A robot's 380 V board sits where hands can reach it. It needs a touch-proof cover that also steadies its tall capacitors.
- Datum: middle of the board's top. Board 106 x 110 x 1.6 mm, M3 holes 96 x 100 mm apart, 10 mm above a metal floor.
- Capacitors: 40 mm across, 100 mm high, at (-17, -6) and (25, -6). A separate clamp half closes round them with M3 screws 94 mm apart.
- Plugs need 9 x 14 mm at (46, 19), 9 x 11 at (-47, -16), 9 x 16 at (-47, 5). A 5 mm lamp at (-18, 24) must show.
- Two 4 mm leads, 12 mm apart, leave toward +x at y = -35, 18 mm up. A clamp plate, 11 x 36 mm with M3 screws 27 mm apart, must hold them outside.
- Warm air must escape.
- Walls stand at y = -61 and x = -64.
- One a year.

A hood, plug shafts and clamp seats all in one insulating piece: printing in nylon powder makes that without a tool.

The box has 1.6 mm walls, stands 0.5 mm off the board's edge and rises 28 mm. Its skirt reaches 9 mm below the board's top, so a finger can't get at the edge. Each plug stands in its own shaft, walled down to the board, and the screws sit in wells in solid corners.

Nine slots in the +y wall let air out. A hood hangs over them down to 3 mm above the board, 10 mm lower than the slots, so no straight way through them leads to the board.

The roof has 41 mm holes for the capacitors. On it stands half a cradle, which grips them between 44 and 58 mm, about half their height, so that they can't rock on their pins.

On the +x wall, a ledge has two 3.6 mm grooves for the 4 mm leads. Heat-set M3 inserts take both clamps' screws.

The part in build123d (millimetres):

```python
"""Kicker cover. It keeps fingers off the charged board. It also holds the capacitors and the coil's leads; z = 0 is the board's top."""

import math
from build123d import *

CLEAR = {3: 3.4, 4: 4.5, 5: 5.5, 6: 6.6}
LEAD_D = 4
SQUEEZE = 0.9
KICKER_SIZE = (106, 110)
BOARD_RIM = 5
CAN_D = 40
CAN_H = 100
CAN_AT = ((-17, -6), (25, -6))
KICKER_PLUGS = dict(charge=(46, 19), coil=(37, -35), kick=(-47, -16), bank=(-47, 5))
COIL_PITCH = 12
LAMP_AT = (-18, 24)
LAMP_D = 5
COVER_T, COVER_GAP, COVER_H, COVER_SKIRT, COVER_WELL, COVER_FOOT = 1.6, 0.5, 28, 9, 7, 2
COVER_WAYS, WAY_WALL = dict(charge=(9, 14), kick=(9, 11), bank=(9, 16)), 1.2  # each plug stands in a shaft that reaches down to the board
COVER_VENTS, COVER_VENT_Z, HOOD_GAP, HOOD_Z = (3, 12, 7, 9), 19, 1.6, 3  # width, length, pitch, count; a hood hangs over them down to this height
LEDGE_SIZE = (12, 36, 9)
LEDGE_PITCH = 27
LEDGE_Z = 18
CRADLE_WALL, CRADLE_Z, CRADLE_H, CRADLE_SLIT, CRADLE_PITCH, LUG_W = 3, 44, 14, 1, 94, 8  # the cans are clamped at half their height
INSERT_D, INSERT_L = 4, 6  # heat-set, M3
ON = (Align.CENTER, Align.CENTER, Align.MIN)
UNDER = (Align.CENTER, Align.CENTER, Align.MAX)


def facing(origin, z, x=None):
    """A place whose z axis points along z."""
    return Plane(origin, x_dir=x, z_dir=z).location


def polar(angle, r, across=0.0):
    c, s = math.cos(math.radians(angle)), math.sin(math.radians(angle))
    return r * c - across * s, r * s + across * c


def pair(at, pitch, angle=0):
    dx, dy = polar(angle, pitch / 2)
    return [(at[0] + dx, at[1] + dy), (at[0] - dx, at[1] - dy)]


def down(points, z):
    return [Pos(x, y, z) for x, y in points]


def bore(d, depth, *places, lead=0.0):
    """A flat-bottomed hole down from each place."""
    with Locations(*places):
        Cylinder(d / 2, depth, align=UNDER, mode=Mode.SUBTRACT)
        if lead:
            Cone(d / 2, d / 2 + lead, lead, align=UNDER, mode=Mode.SUBTRACT)


def board_holes(size):
    return GridLocations(size[0] - 2 * BOARD_RIM, size[1] - 2 * BOARD_RIM, 2, 2)


LEDGE = Pos(KICKER_SIZE[0] / 2 + COVER_GAP + COVER_T + LEDGE_SIZE[0] / 2, KICKER_PLUGS["coil"][1], LEDGE_Z)
CRADLE = Pos((CAN_AT[0][0] + CAN_AT[1][0]) / 2, CAN_AT[0][1])
CAN_SPAN = CAN_AT[1][0] - CAN_AT[0][0]
COVER_INSERTS = ([LEDGE * Pos(x, y) for x, y in pair((0, 0), LEDGE_PITCH, 90)]
                 + [CRADLE * facing((x, -CRADLE_SLIT / 2, CRADLE_Z + CRADLE_H / 2), (0, 1, 0)) for x, _ in pair((0, 0), CRADLE_PITCH)])


def lead_grooves(d, length):
    """Along x, inward from the ledge's outer end."""
    bore(d, length, *[facing((LEDGE_SIZE[0] / 2, y, 0), (1, 0, 0)) for _, y in pair((0, 0), COIL_PITCH, 90)])


def half_cradle(start, lug_t):
    """One half of the clamp round both cans, on the side of +y."""
    with BuildPart() as half:
        with BuildSketch(Plane.XY.offset(start)):
            SlotCenterToCenter(CAN_SPAN, CAN_D + 2 * CRADLE_WALL)
        extrude(amount=CRADLE_Z + CRADLE_H - start)
        with Locations((0, 0, CRADLE_Z)):
            Box(CRADLE_PITCH + LUG_W, CRADLE_SLIT + 2 * lug_t, CRADLE_H, align=ON)
        split(bisect_by=Plane.ZX.offset(CRADLE_SLIT / 2))
        bore(CAN_D, CAN_H, *down(pair((0, 0), CAN_SPAN), CAN_H))
    return half.part


inside = [size + 2 * COVER_GAP for size in KICKER_SIZE]
post = 2 * (BOARD_RIM + COVER_GAP + COVER_T) + COVER_WELL
width, length, pitch, count = COVER_VENTS
rear, hood = inside[1] / 2 + COVER_T, (Align.CENTER, Align.MIN, Align.MIN)
with BuildPart() as ledge:
    Box(*LEDGE_SIZE, align=UNDER)
    fillet(ledge.edges().filter_by(Axis.Z).group_by(Axis.X)[-1], 2)
    lead_grooves(SQUEEZE * LEAD_D, LEDGE_SIZE[0])
with BuildPart() as cover:
    with BuildSketch(Plane.XY.offset(-COVER_SKIRT)):
        RectangleRounded(inside[0] + 2 * COVER_T, inside[1] + 2 * COVER_T, 2 + COVER_T)
    extrude(amount=COVER_SKIRT + COVER_H)
    with BuildSketch():
        RectangleRounded(*inside, 2)
    extrude(amount=-COVER_SKIRT, mode=Mode.SUBTRACT)
    with BuildSketch():  # the room for the parts leaves a post in each corner, and the plugs' shafts
        Rectangle(*inside)
        with GridLocations(*inside, 2, 2):
            RectangleRounded(post, post, COVER_WELL / 2 + COVER_T, mode=Mode.SUBTRACT)
        for name, (across_x, across_y) in COVER_WAYS.items():
            x, y = KICKER_PLUGS[name]
            with Locations((x + math.copysign(BOARD_RIM, x), y)):
                RectangleRounded(across_x + 2 * (WAY_WALL + BOARD_RIM), across_y + 2 * WAY_WALL, 2 + WAY_WALL, mode=Mode.SUBTRACT)
    extrude(amount=COVER_H - COVER_T, mode=Mode.SUBTRACT)
    with Locations((0, 0, COVER_H)), board_holes(KICKER_SIZE):
        CounterBoreHole(CLEAR[3] / 2, COVER_WELL / 2, COVER_H - COVER_FOOT, COVER_H)
    with BuildSketch():
        for name, size in COVER_WAYS.items():
            with Locations(KICKER_PLUGS[name]):
                RectangleRounded(*size, 2)
    extrude(amount=COVER_H, mode=Mode.SUBTRACT)
    bore(CAN_D + 2 * COVER_GAP, COVER_T, *down(CAN_AT, COVER_H))
    bore(LAMP_D + 2 * COVER_GAP, COVER_T, (*LAMP_AT, COVER_H))
    with Locations((0, rear, HOOD_Z)):
        Box(count * pitch + 2 * COVER_T, HOOD_GAP + COVER_T, COVER_H - HOOD_Z, align=hood)
        Box(count * pitch, HOOD_GAP, COVER_H - COVER_T - HOOD_Z, align=hood, mode=Mode.SUBTRACT)
    with BuildSketch(Plane.XZ.offset(-rear)):
        with Locations((0, COVER_VENT_Z)), GridLocations(pitch, 0, count, 1):
            SlotOverall(length, width, rotation=90)
    extrude(amount=COVER_T, mode=Mode.SUBTRACT)
    add(LEDGE * ledge.part)
    bore(LEAD_D + COVER_GAP, COVER_T, *[LEDGE * facing((-LEDGE_SIZE[0] / 2, y, 0), (1, 0, 0)) for _, y in pair((0, 0), COIL_PITCH, 90)])
    add(CRADLE * Rot(0, 0, 180) * half_cradle(COVER_H, LEDGE_SIZE[2]))
    bore(INSERT_D, INSERT_L + 1.5, *COVER_INSERTS)

result = cover.part
```
